Between the gear and the motor of a robot joint, this plate holds the rotor's front bearing and keeps grease out of the motor. From its front mounting face, the bearing (52 mm outside, 7 mm wide) lies 13 to 6 mm ahead, and a 55 × 5 mm shaft seal 21.5 to 16.5 mm ahead, all inside a flexing gear sleeve whose bore is never under 60.8 mm. The sleeve's rear end spreads outward into a thin diaphragm, 3 mm ahead of the front face. The front face meets a ring of 88 mm bore with an O-ring groove from 90 to 94 mm. Twelve M3 screws every 30 degrees on a 103 mm circle clamp through both. The motor housing meets the plate 10.8 mm behind, with a 90.98 mm spigot 3 mm long, eight M3 screws at 15 degrees to each side of the quarter lines, and two 3 mm guide pins at 135 and 315 degrees, all on that circle. Windings 80.6 mm across start 3.5 mm behind the front face. The rotor's shaft is 40 mm in seal and bearing, and 43.5 mm from the bearing back. Its encoder ring runs 0.4 mm ahead of a fixed chip. A spring pushes the bearing forward with 235 N, and a shock in the gear adds or takes off 280 N. 500 a year.

The bearing must run true to the gear, so its seat, the seal seat and the front spigot are turned in one chucking, from 6061 bar. The spigot is 87.98 mm, 0.02 under its ring.

A 59 mm nose carries bearing and seal into the gear sleeve and clears it by at least 0.9 mm. Its wall is 3.5 mm at the bearing and 2 mm at the seal. A snap ring in a 53.2 mm groove takes the forward push. Behind the bearing, a 49 mm shoulder stands 0.02 mm clear and acts only in a shock.

The web joining nose and rim is 5 mm thick: it starts 0.5 mm behind the diaphragm and ends 1 mm short of the windings. Twelve windows, 8 mm wide and 5 mm deep, sink the clamping screws' heads below the housing face. The housing's M3 threads are blind and 7.5 mm deep. Anodising finishes it.

The model, in FreeCAD:

```python
"""Bearing plate. z = 0 is its front mounting face, and +z points to the rear; the Z_... values count from the joint's output face, 37 mm ahead of it."""

import math
import FreeCAD as App
import Part
from FreeCAD import Vector

OD = 110
PILOT_PLAY = 0.02  # off each spigot that centres the rotor in the gear; fine turned to IT7, so the tightest pair is 0.015 over, and its screws draw it home
EDGE = 0.3
LEAD_IN = 0.5
PITCH = {2.5: 0.45, 3: 0.5, 4: 0.7}
CLEARANCE = {2.5: 2.9, 3: 3.4, 4: 4.3}  # ISO 273
MOUTH = 0.2  # countersink at a hole's mouth


def spaced(count, *firsts):
    """Angles of one or more even patterns."""
    return sorted((first + k * 360 / count) % 360 for first in firsts for k in range(count))


def on_circle(diameter, angles):
    return [(diameter / 2 * math.cos(math.radians(a)), diameter / 2 * math.sin(math.radians(a))) for a in angles]


Z_ADAPTER = 26.5
FLANGE_PCD = 103
GEAR_SCREWS = spaced(12, 0)
ADAPTER_L = 10.5
ADAPTER_BORE = 88
Z_PLATE = Z_ADAPTER + ADAPTER_L
PLATE_L = 10.8
PLATE_WINDOW_W, PLATE_WINDOW = 8, 5
PLATE_SPIGOT, PLATE_WEB = 2.5, 2.5
NOSE_D, NOSE_L, NOSE_SHOULDER_D = 59, 21.5, 49
HOUSING_PILOT_D, HOUSING_PILOT = 91, 3
PLATE_THREAD = 7.5
GUIDES = spaced(2, 135)
GUIDE_D = 3
POCKETS = spaced(4, -15, 15)
RIB_BORE = 82.6
BEARING_D, BEARING_W = 52, 7  # ISO 15, 61808
SHAFT_SEAL_D, SHAFT_SEAL_W = 55, 5
Z_FRONT_BEARING = 24
CIRCLIP_T = 1.5
CIRCLIP_SLOT = 1.6
BORE_GROOVE_D = 53.2
BEARING_END_PLAY = 0.02  # behind the front bearing, with it and its snap ring at their widest
Z_SHOULDER = Z_FRONT_BEARING + BEARING_W
NOSE_SHOULDER = Z_SHOULDER + BEARING_END_PLAY - Z_PLATE  # the wave washer holds the front bearing against its snap ring; in a shock this shoulder stops the rotor short of its encoder chip
PLATE_SHAPE = (
    [(NOSE_D, -NOSE_L, LEAD_IN), (NOSE_D, -PLATE_SPIGOT), (ADAPTER_BORE - PILOT_PLAY, -PLATE_SPIGOT, LEAD_IN), (ADAPTER_BORE - PILOT_PLAY, 0), (OD, 0, EDGE), (OD, PLATE_L, EDGE)],
    [(SHAFT_SEAL_D, -NOSE_L, LEAD_IN), (SHAFT_SEAL_D, SHAFT_SEAL_W - NOSE_L), (BEARING_D, SHAFT_SEAL_W - NOSE_L, EDGE), (BEARING_D, NOSE_SHOULDER),
     (NOSE_SHOULDER_D, NOSE_SHOULDER), (NOSE_SHOULDER_D, PLATE_WEB, EDGE), (RIB_BORE, PLATE_WEB),
     (RIB_BORE, PLATE_L - HOUSING_PILOT - 0.2), (HOUSING_PILOT_D, PLATE_L - HOUSING_PILOT - 0.2), (HOUSING_PILOT_D, PLATE_L, LEAD_IN)])


def chamfered(outside, inside):
    """Outline of a turned shape as (radius, z), with its chamfers worked in."""
    corners = [(Vector(d / 2, 0, z), rest) for d, z, *rest in (*outside, *reversed(inside))]
    points = []
    for k, (at, rest) in enumerate(corners):
        neighbours = corners[k - 1][0], corners[(k + 1) % len(corners)][0]
        points += [at + (other - at).normalize() * rest[0] for other in neighbours] if rest else [at]
    return [(p.x, p.z) for p in points]


def turned(points):
    """Solid of revolution about Z from an outline of (radius, z)."""
    corners = [Vector(r, 0, z) for r, z in points]
    face = Part.Face(Part.makePolygon(corners + corners[:1]))
    return face.revolve(Vector(0, 0, 0), Vector(0, 0, 1), 360)


def hole_ends(size, depth):
    """Tap drill, and how deep its full diameter goes, for a blind thread."""
    return round(size - PITCH[size], 2), depth + 2 * PITCH[size]


def hole(d, depth, mouth=MOUTH, blind_thread=False):
    """A hole that points to -z, with a countersunk mouth; a blind thread ends in its tap drill's hole and point."""
    points = [(0, 0), *([(d / 2 + mouth, 0)] if mouth else []), (d / 2, -mouth), (d / 2, -depth)]
    if blind_thread:
        core, drilled = hole_ends(d, depth)
        points += [(core / 2, -depth), (core / 2, -drilled), (0, -drilled - core / 2 * math.tan(math.radians(20)))]
    else:
        points += [(0, -depth)]
    return turned(points)


def from_rear(tool, z, pcd, angles):
    return [tool.translated(Vector(x, y, z)) for x, y in on_circle(pcd, angles)]


def notches(pcd, angles, width, reach, z, depth):
    """Round-ended slots that run outward from a hole circle, cut down from z."""
    near, far, half = pcd / 2, pcd / 2 + reach, width / 2
    slot = Part.Wire([
        Part.Arc(Vector(near, half, z), Vector(near - half, 0, z), Vector(near, -half, z)).toShape(),
        Part.LineSegment(Vector(near, -half, z), Vector(far, -half, z)).toShape(),
        Part.Arc(Vector(far, -half, z), Vector(far + half, 0, z), Vector(far, half, z)).toShape(),
        Part.LineSegment(Vector(far, half, z), Vector(near, half, z)).toShape(),
    ])
    tool = Part.Face(slot).extrude(Vector(0, 0, -depth))
    return [tool.rotated(Vector(0, 0, 0), Vector(0, 0, 1), a) for a in angles]


plate = turned(chamfered(*PLATE_SHAPE))
plate = plate.cut(Part.makeCylinder(BORE_GROOVE_D / 2, CIRCLIP_SLOT, Vector(0, 0, Z_FRONT_BEARING - CIRCLIP_T - Z_PLATE)))
plate = plate.cut(from_rear(hole(CLEARANCE[3], PLATE_L, 0), PLATE_L, FLANGE_PCD, GEAR_SCREWS))
plate = plate.cut(notches(FLANGE_PCD, GEAR_SCREWS, PLATE_WINDOW_W, 6, PLATE_L, PLATE_WINDOW))
plate = plate.cut(from_rear(hole(3, PLATE_THREAD, blind_thread=True), PLATE_L, FLANGE_PCD, POCKETS))
plate = plate.cut(from_rear(hole(GUIDE_D, PLATE_L), PLATE_L, FLANGE_PCD, GUIDES))

result = plate.removeSplitter()
Part.show(result)
```
